- Carries a 15 kg mower by one hand, 147 N, and must first move enough to open a lift switch.
- Datum: lawn under the drive axle; x left, y rear, z up, mm.
- Deck at z 207. Two lugs on it at x ±90.5, 4 thick, 20 long, bored for 5 x 12 pins at y 0, z 216.
- Between the lugs a console base fills x ±83.
- Springs, 15.2 across, stand on the deck at (±95, −44) and push up at z 224.5.
- Switch under the deck at (−90.5, 104); it opens when a 6 x 3 magnet rises about 2.5.
- The hand comes through a window at y 159: x ±62, z 172 to 225. The housing's rear wall is at y 118.
- Wet, outdoors; 8,000 a year.

I make it a rocker: two arms past the console, joined by a bar at y 137 to 150. The springs push the front ends up, so the feet at y 104 rest on the deck, one with the magnet in it. Pulled, the bar rises 10 mm in 4° and the magnet about 7 mm. Then the toes at y −60 meet the deck and the handle carries.

With levers of 143.5 and 60 mm each pin takes 250 N. Each arm bends with 73.5 N x 143.5 mm = 10.5 Nm at its pin. The arm is an inverted channel there, 11 mm wide and 18.7 mm high with 2.7 mm walls, and sees about 34 MPa beside the pin hole. That rules out unfilled PP; moulded PA6-GF30 has room to spare.

The channel is open below, so it leaves the mould easily and straddles the 4 mm lugs with 0.9 mm on each side. Two slides core the pin holes.

The open side also faces the fingers: they carry the 147 N on the bar's two lower edges, which are only 2.7 mm thick. Over a hand 80 mm wide that is 0.9 N per mm on each edge, and square corners would cut in. So these edges are rounded by 1.2 mm on both sides of each wall, all across the window's ±62. Outside, the mould parts at the top of the rounding.

The part in build123d (millimetres):

```python
"""Handle."""

import math
from functools import cache
from build123d import *

DRAFT, PIN_DRAFT, PIN_SEAT = 1, 0.6, 9.5  # a core pin is straight for the length of its seat
MAGNET_SEAT = 6.2  # glued
GRIP_FIT = 0.1  # interference of a pressed seat in a moulding
FAR = 400
HANDLE_X, HANDLE_W, HANDLE_WALL = 90.5, 11, 2.7  # the middle and the width of its arms
HANDLE_PIVOT = (0, 216)
HANDLE_PIN = (5, 12)
HANDLE_SWING = 4
HANDLE_TOE, HANDLE_KNEE, HANDLE_FOOT_Y, HANDLE_SPRING = -60, 128, 104, (95, -44)
HANDLE_BAR = (68, 137, 150, 203, 217)  # half width, front, rear, bottom, top
FINGER_ROUND = 1.2  # on the bar's lower edges, which the fingers carry
BUTTON_SEAT = 270
PEDESTAL = (17, 2.5)
DECK_TOP = 207
PLINTH_TOP = 250


def slope(degrees):
    return math.tan(math.radians(degrees))


def pair(places):
    return [(side * p[0], *p[1:]) for p in places for side in (1, -1)]


def ways(points, k):
    """The directions in which a line of points arrives at and leaves its point k."""
    return [(Vector(points[i + 1]) - Vector(points[i])).normalized() for i in (k - 1, k) if 0 <= i < len(points) - 1]


def beside(points, by):
    """A line of points in a plane, moved to its left."""
    moved = []
    for k, p in enumerate(points):
        normals = [Vector(-w.Y, w.X) for w in ways(points, k)]
        n = sum(normals, Vector())
        moved.append(tuple(Vector(p) + n * (by / n.dot(normals[0])))[:2])
    return moved


def corner(a, b, c, radius, count=4):
    """Points on the arc that rounds the corner b."""
    a, b, c = Vector(a), Vector(b), Vector(c)
    u, v = (a - b).normalized(), (c - b).normalized()
    half = math.acos(u.dot(v)) / 2
    centre = b + (u + v).normalized() * (radius / math.sin(half))
    first, last = (b + w * (radius / math.tan(half)) - centre for w in (u, v))
    turn = math.pi - 2 * half
    return [centre + (first * math.sin(turn * (1 - t)) + last * math.sin(turn * t)) / math.sin(turn) for t in (k / (count - 1) for k in range(count))]


def loop(*parts):
    """A closed wire of curves and points, with straight lines between them."""
    ends = [(p @ 0, p @ 1) if isinstance(p, Edge) else (Vector(p),) * 2 for p in parts]
    edges = []
    for k, p in enumerate(parts):
        a, b = ends[k][1], ends[(k + 1) % len(parts)][0]
        edges += [p] * isinstance(p, Edge) + ([Edge.make_line(a, b)] if (a - b).length > 1e-6 else [])
    return Wire(edges)


def rounded(points, radii):
    """A closed wire through corners, each with its radius."""
    radii = radii if isinstance(radii, (list, tuple)) else [radii] * len(points)
    return loop(*(Edge.make_three_point_arc(*corner(points[k - 1], p, points[(k + 1) % len(points)], r, 3)) if r else p for k, (p, r) in enumerate(zip(points, radii))))


def grown(points, by):
    """The corners of an anticlockwise outline, moved outward."""
    return beside([points[-1], *points, points[0]], -by)[1:-1]


def across(outline, x0=-FAR, x1=FAR):
    """A side outline (y, z) drawn out along x."""
    return Solid.extrude(Face(Plane.YZ.offset(x0) * outline), (x1 - x0, 0, 0))


def drafted(points, radii, z0, z1, by=0.0, draft=DRAFT):
    """A rounded outline that stands on z0, grown by "by", and narrows toward z1."""
    radii = radii if isinstance(radii, (list, tuple)) else [radii] * len(points)
    turns = [math.copysign(1, (Vector(p) - Vector(points[k - 1])).cross(Vector(points[(k + 1) % len(points)]) - Vector(p)).Z) for k, p in enumerate(points)]
    levels = ((z0, by), (z1, by - abs(z1 - z0) * slope(draft)))
    return Solid.make_loft([Pos(0, 0, z) * rounded(grown(points, g), [r and max(r + g * t, 0.3) for r, t in zip(radii, turns)]) for z, g in levels], True)


def peg(a, b, d, draft=0.0):
    """A round pin from a to b, d across at b; with draft it is thicker at its root a."""
    a, b = Vector(a), Vector(b)
    plane, length = Plane(a, z_dir=b - a), (b - a).length
    return Solid.make_cone(d / 2 + length * slope(draft), d / 2, length, plane) if draft else Solid.make_cylinder(d / 2, length, plane)


def turned(profile, radii=0):
    """A profile (r, z) revolved about z."""
    return Solid.revolve(Face(Plane.XZ * rounded(profile, radii)), 360, Axis.Z)


def cut(*shapes):
    add(list(shapes), mode=Mode.SUBTRACT)


def keep(shape):
    add(shape, mode=Mode.INTERSECT)


def common(a, b):
    return Compound((a & b).solids())


def pilot(mouth, way, d, depth, seat=PIN_SEAT, draft=PIN_DRAFT):
    """A cored hole with a lead-in at its mouth."""
    wall = [(d / 2, seat), (d / 2 - (depth - seat) * slope(draft), depth)] if depth > seat + 1 else [(d / 2, depth)]
    return Plane(mouth, z_dir=way).location * turned([(0, -0.5), (d / 2 + 0.9, -0.5), (d / 2, 0.4), *wall, (0, depth)])


def whole(half):
    """The corners or radii of a symmetric plan, anticlockwise, from those of its +x side."""
    return list(half) + [(-p[0], p[1]) if isinstance(p, tuple) else p for p in half[::-1]]


UP = (0, 0, 1)


def handle_bores(d):
    return [peg((s * (HANDLE_X - HANDLE_W / 2 - 0.5), *HANDLE_PIVOT), (s * (HANDLE_X + HANDLE_W / 2 + 0.5), *HANDLE_PIVOT), d) for s in (1, -1)]


HANDLE_TOP = DECK_TOP + BUTTON_SEAT - PLINTH_TOP - PEDESTAL[1] + HANDLE_WALL  # its springs are 270 - 250 - 2.5 = 17.5 high as fitted, the same as under the mower's stop button
HANDLE_MAGNET_Z = DECK_TOP + 0.3


def handle_form(inset):
    """Two arms and the bar between them, with a cup for each spring."""
    (half, front, rear, bottom, top), outer, inner = HANDLE_BAR, HANDLE_X + HANDLE_W / 2, HANDLE_X - HANDLE_W / 2
    side = [(inner, HANDLE_TOE), (outer, HANDLE_TOE), (outer, HANDLE_KNEE), (half + 4, rear)]
    plan = [*whole(side), *whole([(inner, HANDLE_KNEE - 5), (half, front)])[::-1]]
    radii = [*whole([0, 0, 20, 20]), *whole([9, 9])]
    crown = beside([(HANDLE_TOE - 5, HANDLE_TOP), (HANDLE_PIVOT[0] + 30, HANDLE_TOP), (front - 15, top), (rear - 3, top), (rear + 5, top - 8)], -inset)
    with BuildPart() as form:
        add(drafted(plan, radii, bottom - 2, HANDLE_TOP + 1, 0.15 - inset, PIN_DRAFT))
        add([peg((x, y, bottom - 2), (x, y, HANDLE_TOP + 1), 2 * (10.7 - inset), PIN_DRAFT) for x, y in pair([HANDLE_SPRING])])
        keep(across(loop(*crown, (rear + 5, bottom - 3), (HANDLE_TOE - 5, bottom - 3))))
    return form.part


def under_handle(up=0.0):
    """All that lies below the handle's edge; its toes meet the deck at the end of its swing."""
    pivot_y, pivot_z = HANDLE_PIVOT
    toe = pivot_z + (DECK_TOP - pivot_z) / math.cos(math.radians(HANDLE_SWING)) + (pivot_y - HANDLE_TOE) * slope(HANDLE_SWING)
    edge = [(HANDLE_TOE - 9, toe), (HANDLE_TOE + 3, toe), (pivot_y - 12, DECK_TOP + 1.5), (HANDLE_KNEE - 6, DECK_TOP + 1.5), (HANDLE_BAR[1] - 4, HANDLE_BAR[3]), (HANDLE_BAR[2] + 9, HANDLE_BAR[3])]
    return across(loop(*beside(edge, up), (edge[-1][0], 190), (edge[0][0], 190)))


def finger_rounds():
    """What is taken off to round the bar's lower edges, on both sides of each wall; it runs out at 45 degrees beyond the hand's window."""
    half, front, rear, bottom, _ = HANDLE_BAR
    end, thick = half - 3, HANDLE_WALL + 0.05  # the rounded feet are a trace larger than the walls, so only the corners are cut
    slab = drafted([(-end, front - 5), (end, front - 5), (end, rear + 5), (-end, rear + 5)], 0, bottom - 1, bottom + FINGER_ROUND, 0, 45)
    feet = [[(y, bottom - 0.02), (y + thick, bottom - 0.02), (y + thick, bottom + 5), (y, bottom + 5)] for y in (front - 0.15, rear + 0.15 - thick)]
    return slab.cut(*(across(rounded(foot, [FINGER_ROUND, FINGER_ROUND, 0, 0])) for foot in feet))


@cache
def make_handle():
    with BuildPart() as handle:
        add(handle_form(0))
        cut(handle_form(HANDLE_WALL))
        cut(under_handle())
        cut(finger_rounds())
        for x in (HANDLE_X, -HANDLE_X):  # feet that rest on the deck; one holds the magnet
            foot = (x, HANDLE_FOOT_Y, DECK_TOP)
            add(common(peg((x, HANDLE_FOOT_Y, HANDLE_TOP), foot, 9, PIN_DRAFT), handle_form(0.6)))
            cut(pilot(foot, UP, MAGNET_SEAT, HANDLE_MAGNET_Z + 3 - DECK_TOP), common(peg(foot, (x, HANDLE_FOOT_Y, HANDLE_TOP), 4.4, PIN_DRAFT), handle_form(HANDLE_WALL)))
        cut(*handle_bores(HANDLE_PIN[0] - GRIP_FIT / 2))
    return handle.part


result = make_handle()
```
